Design a double-acting piston that also drives a gear. Air pushes it from either end at up to 7 bar. Lengths are from the gear's axis.
- Bore: 19.05 mm, hard anodised, its axis 11.1 mm from the gear's.
- Gear: 16 teeth, module 0.8, 20 degrees. A tooth points straight at the piston at mid-stroke.
- Stroke: ±5.0 mm, and ±6.0 mm at the worst setting. The bore is closed at 25.6 mm on one side and 26.7 mm on the other.
- Seals: one nitrile U-cup at each end, 12.7 x 19.05 x 3.2 mm, lips outward, changed on the bench by the user.
- Before the gear goes in, a gauge must be able to hold the piston with its teeth facing inward.
- Two per actuator, 3,000 a year.

Piston and rack are one piece of O1, turned, toothed, hardened and ground to 18.97 mm, which leaves 0.08 mm of play in the bore. The gear presses it outward with 200 x tan 20° = 73 N, and the plain round back takes that along 29 mm.

The worst stroke limits the half-length to 25.6 - 6.0 = 19.6 mm. I use 19.2, so 0.4 mm stays free at the closed end.

The toothed flat lies 5.5 mm from the piston's own axis and carries nine gaps, with one in the middle to meet the gear's tooth at mid-stroke.

Each cup sits in a 3.5 mm groove on a 12.7 mm neck. A 16.5 mm button keeps it on, and is small enough for the cup to be stretched over it. Both buttons have a flat on the tooth side, by which the gauge holds the piston. Inside corners at the necks have 0.5 mm radii, against cracks in the quench.

The part in build123d (millimetres):

```python
"""Piston rack. A double piston along x, with its teeth towards +y.
The origin lies on the piston's own axis; at mid-stroke the gear's axis passes through x = 0, y = 11.1."""

import math
from build123d import *

EDGE = 0.3  # broken edges and lead-ins
MODULE = 0.8
TEETH = 16
PRESSURE_ANGLE = 20
BACKLASH = 0.04  # off each tooth
PITCH_R = MODULE * TEETH / 2
BORE_Y = 11.1
RACK_D = 18.97
RACK_FLAT = 13.2  # half the length of the toothed flat
RACK_LAND = 14.5  # the seal grooves start here
RACK_GAPS = 9
RACK_ROOT = 0.5  # inside corners, against cracks in the quench
CUP_ID = 12.7
CUP_GROOVE = 3.5
BUTTON_D, BUTTON_T = 16.5, 1.2  # keeps the cup on
BUTTON_FLAT = 7.25  # from the axis, on the tooth side: the setting gauge holds the rack by it
RACK_END = RACK_LAND + CUP_GROOVE + BUTTON_T
RACK_PITCH_LINE = BORE_Y - PITCH_R
SIDES = (1, -1)  # the piston's two ends, along x

r, cup, button = RACK_D / 2, CUP_ID / 2, BUTTON_D / 2
end = [(RACK_LAND - EDGE, r), (RACK_LAND, r - EDGE), (RACK_LAND, cup), (RACK_END - BUTTON_T, cup), (RACK_END - BUTTON_T, button),
       (RACK_END - 2 * EDGE, button), (RACK_END, button - 2 * EDGE), (RACK_END, 0)]
tip, root = RACK_PITCH_LINE + MODULE, RACK_PITCH_LINE - 1.25 * MODULE
half = [(math.pi * MODULE / 2 + BACKLASH) / 2 + (y - RACK_PITCH_LINE) * math.tan(math.radians(PRESSURE_ANGLE)) for y in (root, tip)]
with BuildPart() as rack:
    with BuildSketch() as section:
        Polygon(*[(-x, y) for x, y in end], *end[::-1], align=None)
        fillet([v for v in section.vertices() if math.isclose(v.Y, cup)], RACK_ROOT)
    revolve(axis=Axis.X)
    with BuildSketch():
        with Locations((0, tip)):
            RectangleRounded(2 * RACK_FLAT, r, RACK_ROOT, align=(Align.CENTER, Align.MIN))
        with GridLocations(math.pi * MODULE, 0, RACK_GAPS, 1):
            Polygon((-half[0], root), (half[0], root), (half[1], tip), (-half[1], tip), align=None)
        with Locations(*[(way * RACK_END, BUTTON_FLAT) for way in SIDES]):
            Rectangle(2 * (BUTTON_T + RACK_ROOT), r, align=(Align.CENTER, Align.MIN))
    extrude(amount=r, both=True, mode=Mode.SUBTRACT)

result = rack.part
```
